Cream, eggs and dressings are beaten by this tool, which turns in the jug of a hand-cranked food processor at up to 440 rpm. It should draw liquid through itself and not just push it round.

All heights are from the table, on the jug's axis. The jug's floor is at 7.2 mm, and curves up beyond a radius of 65. Ribs on the wall leave a radius of 70. The lid's underside is at 84. A post stands in the middle, 11 mm thick at the floor and narrowing 1° a side to a rounded tip at 50; the tool rests and turns on it. The lid's drive comes down from 84 to 67: a hexagon 10 mm across flats, narrowing 0.6° a side, with corners ending in 60° points and a round nose to 65. A round shoulder, 12 mm thick and chamfered 1.2 mm, surrounds the hexagon's top down to 82. The drive arrives at any angle.

Steady load is 0.25 N m; a spoon left in the jug can jam it with 0.88 N m. Food contact, 60 °C wash, 100,000 a year.

To pull liquid through the tool I use two flat vanes with 8 mm holes, six in each. One vane is rectangular and 39 mm tall. The other is a triangle that rises to 65 mm at the column, so it also stirs a fuller jug. Both reach a radius of 62 mm and start at 9 mm, which sweeps 1.8 mm above the floor.

The whisk is one polypropylene moulding. The 2.4 mm vanes lie in the mould's parting plane, so the holes need no slides. Only the column's two bores do, and core pins form them: 11.3 mm for the post, and a 10.3 mm hexagon whose flats end in points to guide the drive in.

Steady work bends the vanes with about 5 MPa. A jam at a vane's tip gives up to about 29 MPa across the innermost holes, close to polypropylene's yield, so a hard jam may leave a vane bent.

CAD program (CadQuery, mm):

```python
"""Whisk."""

from math import cos, radians, tan
import cadquery as cq

WALL = 2.2
DRAFT = 0.6
PLAY = 0.3
POST_D, POST_Z = 11, 50
HEX_AF = 10
GABLE = 60
COLUMN_D, COLUMN_Z = 17, (9, 82)
VANE_R, VANE_T, VANE_Z, VANE_HOLE_D, VANE_PITCH = 62, 2.4, (48, 72), 8, 15


def lean(height, angle=DRAFT):
    return height * tan(radians(angle))


def peg(d, root, tip, draft=DRAFT):
    """A round boss or hole of diameter d at the height root, drafted toward the height tip."""
    height = abs(tip - root)
    way = cq.Vector(0, 0, 1 if tip > root else -1)
    cone = cq.Solid.makeCone(d / 2, d / 2 - lean(height, draft), height, cq.Vector(0, 0, root), way)
    return cq.Workplane(obj=cone)


def gables(mouth, way):
    """Six wedges that point the ends of a hexagon's corners or flats, so that the lid's drive and the tool turn each other into line; way: 1 up, -1 down."""
    half = lean(HEX_AF / 2 + PLAY, 30)
    wedge = (
        cq.Workplane("YZ", origin=(1, 0, 0))
        .polyline([(-half, mouth), (half, mouth), (0, mouth + way * lean(half, GABLE))])
        .close()
        .extrude(HEX_AF)
    )
    wedges = wedge
    for i in range(1, 6):
        wedges = wedges.union(wedge.rotate((0, 0, 0), (0, 0, 1), 60 * i))
    return wedges


def column_bores(tool):
    """The tool stands on the post and takes the drive's hexagon, in a socket whose flats end in points."""
    foot, top = COLUMN_Z
    corners_d = (HEX_AF + PLAY) / cos(radians(30))
    socket = (
        cq.Workplane(cq.Plane(origin=(0, 0, top), xDir=(1, 0, 0), normal=(0, 0, -1)))
        .polygon(6, corners_d)
        .extrude(top - POST_Z - WALL, taper=DRAFT)
    )
    mouth = peg(corners_d + PLAY, top, POST_Z).intersect(gables(top, -1))
    return tool.cut(peg(POST_D + PLAY, foot, POST_Z, 1)).cut(socket).cut(mouth)


def make_whisk():
    foot = COLUMN_Z[0]
    vane = (
        cq.Workplane("XZ")
        .polyline([(-VANE_R - 6, foot), (VANE_R, foot), (VANE_R, VANE_Z[0]), (0, VANE_Z[0]), (0, VANE_Z[1])])
        .close()
        .extrude(VANE_T / 2, both=True)
        .edges("|Y and <X")
        .fillet(4)
        .edges("|Y and >X")
        .fillet(6)
    )
    holes = (
        cq.Workplane("XZ")
        .center(VANE_R / 2 + 4, (foot + VANE_Z[0]) / 2)
        .rarray(VANE_PITCH, VANE_PITCH, 3, 2)
        .circle(VANE_HOLE_D / 2)
        .extrude(VANE_T, both=True)
    )
    side_holes = (
        cq.Workplane("XZ")
        .pushPoints([(-COLUMN_D - VANE_PITCH * i, foot + VANE_HOLE_D + VANE_PITCH * j) for i in range(3) for j in range(3 - i)])
        .circle(VANE_HOLE_D / 2)
        .extrude(VANE_T, both=True)
    )
    whisk = vane.cut(holes).cut(side_holes).union(peg(COLUMN_D, *COLUMN_Z))
    return column_bores(whisk)


result = make_whisk()
```
